Two level bars carry a drone's equipment tray between its legs. The load is 6.5 kg and doubles in a rough landing. The batteries sit toward the rear, so the rear bar takes about three quarters of it. From the bar's middle, two split saddles of 14.1 mm bore and 8 mm width grip it at ±127 mm, and its ends are glued into cups of 14.3 mm bore that open at ±160.8 mm and are closed at ±179.5 mm. The bar sits in the open air under the airframe, and the yearly quantity is 300.

The saddles stand close to the ends, so there is little bending. The rear bar is the worse off: each of its saddles bears three eighths of 6.5 kg, which at twice its weight is 48 N. Even with the full 52 mm from saddle to tube end as lever, that is 2.5 N m. A 14 x 1 mm tube has a section modulus of 124 mm³ and sees 20 MPa. The legs also pull on the bars as they spread, which a landing test has to cover.

Stock 6061-T6 tube of 14 mm fits both bores as drawn: 0.1 mm of play for the clamps and 0.3 mm for the glue. Sawn to 358 mm, it reaches 18 mm into each cup and leaves 0.5 mm at each floor, so its length can't force the legs apart. Nothing needs drilling.

The model, in build123d:

```python
"""Cross tube. z runs along it from one end, so the bar's middle is at z = 179."""

import math
from build123d import *

PITCH = {3: 0.5, 4: 0.7, 5: 0.8, 12: 1.5, 16: 1.5, 42: 1.5}


def tan(angle):
    return math.tan(math.radians(angle))


SKID_X = 280
SKID_Z = 23
LEG_SPLAY = 21.5
CROSS_D = 14
CROSS_WALL = 1
CROSS_Z = 280
BRACKET_X = SKID_X - (CROSS_Z - SKID_Z) * tan(LEG_SPLAY)
CROSS_L = round(2 * BRACKET_X)
CROSS_TUBE = (CROSS_D, CROSS_WALL, CROSS_L, [])


def rod(at, along, d, length, mode=Mode.ADD):
    add(Solid.make_cylinder(d / 2, length, Plane(origin=at, z_dir=along)), mode=mode)


def drill(holes):
    """Threads stand at their major diameter; under a blind one the core hole runs three pitches on."""
    for hole in holes:
        at, way = Vector(hole.at), Vector(hole.along)
        rod(at - way * 0.2, way, hole.d, hole.depth + 0.2, Mode.SUBTRACT)
        if hole.kind == "tap":
            rod(at, way, hole.d - PITCH[hole.d], hole.depth + 3 * PITCH[hole.d], Mode.SUBTRACT)
        if hole.sink:
            add(Solid.make_cone(hole.sink / 2, 0, hole.sink / 2, Plane(origin=at, z_dir=way)), mode=Mode.SUBTRACT)


def tube(d, wall, length, holes=()):
    with BuildPart() as piece:
        with BuildSketch():
            Circle(d / 2)
            Circle(d / 2 - wall, mode=Mode.SUBTRACT)
        extrude(amount=length)
        drill(holes)
    return piece.part


result = tube(*CROSS_TUBE)
```
